- Closes the rod end of a nitrogen spring, guides its rod and keeps gas in and dirt out.
- Datum: the barrel's end face.
- Barrel: thread M84 × 2, 30 mm deep; honed 80 mm bore from 38 mm inward; 96 mm outside.
- Rod: 50 mm, hard chromed, sliding at up to 0.21 m/s.
- Piston: comes to within 56 mm of the datum, inside.
- Outside, the rod's end fitting closes to 123 mm from the datum. A rubber boot is banded on a neck of 64 mm.
- Pressure: 145 bar charge, 270 bar at most. The bore can swell by 0.06 mm.
- Must be removable for new seals with simple tools.
- 150 a year.

At 270 bar the gas pushes outward on the ring between bore and rod: 27 MPa × 3,063 mm² = 83 kN. Over 24 mm of M84 thread, counting half the cylinder, that is about 26 MPa, so C45 is ample. All its fits are concentric, so the gland is turned from bar.

It reaches 52 mm into the barrel, short of the piston. A groove 5.4 mm wide, rooted at 75 mm, holds an O-ring and, on the side away from the gas, a back-up ring. Without that ring the rubber would be forced into the gap as the barrel swells. The groove lies wholly in the honed bore.

Inside, from the gas outward, come a 60 mm seat for the rod seal with a retaining-ring groove, a 55 mm bore for a 40 mm long bush, and a 58 mm seat for the wiper. The collar seats on the barrel's end, and its two 6 mm holes take a pin spanner. Before the gland is unscrewed, all gas must be let out through the spring's fill valve: even at the 145 bar charge it pushes on the gland with 44 kN.

CAD program (build123d, mm):

```python
"""Balancer gland. The datum, the barrel's end face, lies at z = 660 (BARREL_TO); z points outward, away from the gas."""

import math
from typing import NamedTuple
from build123d import *

ADD = Mode.ADD
CUT = Mode.SUBTRACT


def polar(r, angle):
    return r * math.cos(math.radians(angle)), r * math.sin(math.radians(angle))


def circle_of(r, count, start=0):
    return tuple(polar(r, start + k * 360 / count) for k in range(count))


def spots(place, points, z=0, flip=False):
    """Places of holes or screws, z pointing out of the metal."""
    return [place * Pos(x, y, z) * Rot(180 * flip, 0, 0) for x, y in points]


def outline(plane, points):
    """A polygon; a third number rounds its corner."""
    with BuildSketch(plane) as sketch:
        Polygon(*[p[:2] for p in points], align=None)
        for p in points:
            if len(p) > 2 and p[2]:
                fillet(sketch.vertices().sort_by_distance((p[0], p[1], 0))[0], p[2])
    return sketch.sketch


def spin(profile, place=Pos(), mode=ADD):
    """Revolves (radius, height) about the z of a place."""
    revolve(outline(Plane(place * Rot(90, 0, 0)), profile), Axis(place), mode=mode)


class Seat(NamedTuple):
    """A machined face or bore: all within d is cut away from the floor (the place) up to height; inside hollow there is nothing to cut."""
    place: Location
    d: float
    height: float
    hollow: float = 0
    lead: float = 0  # chamfer at the mouth of a fit
    stud: float = 0  # diameter of a spigot that is left standing


class Holes(NamedTuple):
    """Like holes, drilled d to depth; tapped to thread_depth, or reamed."""
    places: list
    d: float
    depth: float
    thread: float = 0
    thread_depth: float = 0
    pitch: float = 0
    reamed: bool = False


def cutter_shape(cut):
    """The room that one seat or hole leaves, about z."""
    if isinstance(cut, Seat):
        r, top = cut.d / 2, cut.height
        wall = [(r, top - cut.lead), (r + cut.lead, top)] if cut.lead else [(r, top)]
        profile = [(cut.stud / 2, 0), (r, 0), *wall, (cut.stud / 2, top)]
    else:
        r, mouth = cut.d / 2, (cut.thread or cut.d) / 2
        step = [(r, -cut.thread_depth), (mouth, -cut.thread_depth)] if cut.thread else []
        profile = [(0, -cut.depth - 0.6 * r), (r, -cut.depth), *step, (mouth, 1), (0, 1)]
    with BuildPart() as room:
        spin(profile)
    return room.part


def machine(cuts):
    """Cuts seats and holes from the piece that is being built."""
    seats = [cutter_shape(cut).moved(cut.place) for cut in cuts if isinstance(cut, Seat)]
    holes = [room.moved(p) for cut in cuts if isinstance(cut, Holes) for room in [cutter_shape(cut)] for p in cut.places]
    for rooms in filter(None, (seats, holes)):
        add(rooms, mode=CUT)


class Turned(NamedTuple):
    """(radius, z) along the outside and along the bore, both with z rising."""
    outside: list
    bore: list = ()


BORE = 80
BARREL_THREAD = 84
BARREL_TO = 660
ROD_D = 50
GLAND_IN = BARREL_TO - 52
GLAND_OUT = BARREL_TO + 20
GLAND_CIRCLIP = (63, 2)


def stud(d, root, tip):
    """A thread of 2 mm pitch from its tip to the relief at its shoulder."""
    way = math.copysign(1, root - tip)
    return [(d / 2 - 1.5, tip), (d / 2, tip + 1.5 * way), (d / 2, root - 4 * way), (d / 2 - 1.5, root - 4 * way), (d / 2 - 1.5, root)]


def groove(r, z, width, depth):
    return [(r, z), (r - depth, z), (r - depth, z + width), (r, z + width)]


HEAD_LAND = BORE / 2 - 0.04
BARREL_RING, RING_ROOM, BACKUP_T = (75, 3), 4, 1.4  # the O-ring's bore and cord, its share of the groove's width, and the back-up ring's
RING_GROOVE = (RING_ROOM + BACKUP_T, HEAD_LAND - BARREL_RING[0] / 2)
BOOT_NECK, GLAND_END = 32, GLAND_OUT + 12
ROD_SEAL, BUSH, WIPER = (ROD_D, 60, 11), (ROD_D, 55, 40), (ROD_D, 58, 7)  # bore, outside and length
CIRCLIP_AT, SEAL_SEAT, WIPER_AT = GLAND_IN + 5, GLAND_IN + 19, GLAND_END - WIPER[2]
BUSH_AT, GLAND_RING_AT = WIPER_AT - BUSH[2], GLAND_IN + 6
GLAND_SHAPE = Turned([(HEAD_LAND - 1, GLAND_IN), (HEAD_LAND, GLAND_IN + 2), *groove(HEAD_LAND, GLAND_RING_AT, *RING_GROOVE), (HEAD_LAND, BARREL_TO - 28),
                      *stud(BARREL_THREAD, BARREL_TO, BARREL_TO - 28), (48.5, BARREL_TO), (49.5, BARREL_TO + 1), (49.5, GLAND_OUT - 2), (47.5, GLAND_OUT),
                      (BOOT_NECK, GLAND_OUT), (BOOT_NECK, GLAND_END)],
                     [(ROD_SEAL[1] / 2 + 1, GLAND_IN), (ROD_SEAL[1] / 2, GLAND_IN + 2),
                      *groove(ROD_SEAL[1] / 2, CIRCLIP_AT, 3, (ROD_SEAL[1] - GLAND_CIRCLIP[0]) / 2), (ROD_SEAL[1] / 2, SEAL_SEAT),
                      (ROD_D / 2 + 0.15, SEAL_SEAT), (ROD_D / 2 + 0.15, BUSH_AT), (BUSH[1] / 2, BUSH_AT), (BUSH[1] / 2, WIPER_AT - 0.5),
                      (BUSH[1] / 2 + 0.5, WIPER_AT), (WIPER[1] / 2, WIPER_AT), (WIPER[1] / 2, GLAND_END - 0.5), (WIPER[1] / 2 + 0.5, GLAND_END)])
GLAND_CUTS = [Holes(spots(Pos(), circle_of(41, 2, 90), GLAND_OUT), 6, 8)]  # for a pin spanner
shape = GLAND_SHAPE
cuts = GLAND_CUTS

ends = [(0, shape.outside[0][1]), (0, shape.outside[-1][1])]
bore = list(shape.bore)
inside = bore if bore and bore[0][1] == ends[0][1] and bore[-1][1] == ends[1][1] else ([*bore, ends[1]] if bore and bore[0][1] == ends[0][1] else [ends[0], *bore] if bore else ends)
with BuildPart() as part:
    spin([*shape.outside, *inside[::-1]])
    machine(cuts)

result = part.part
```
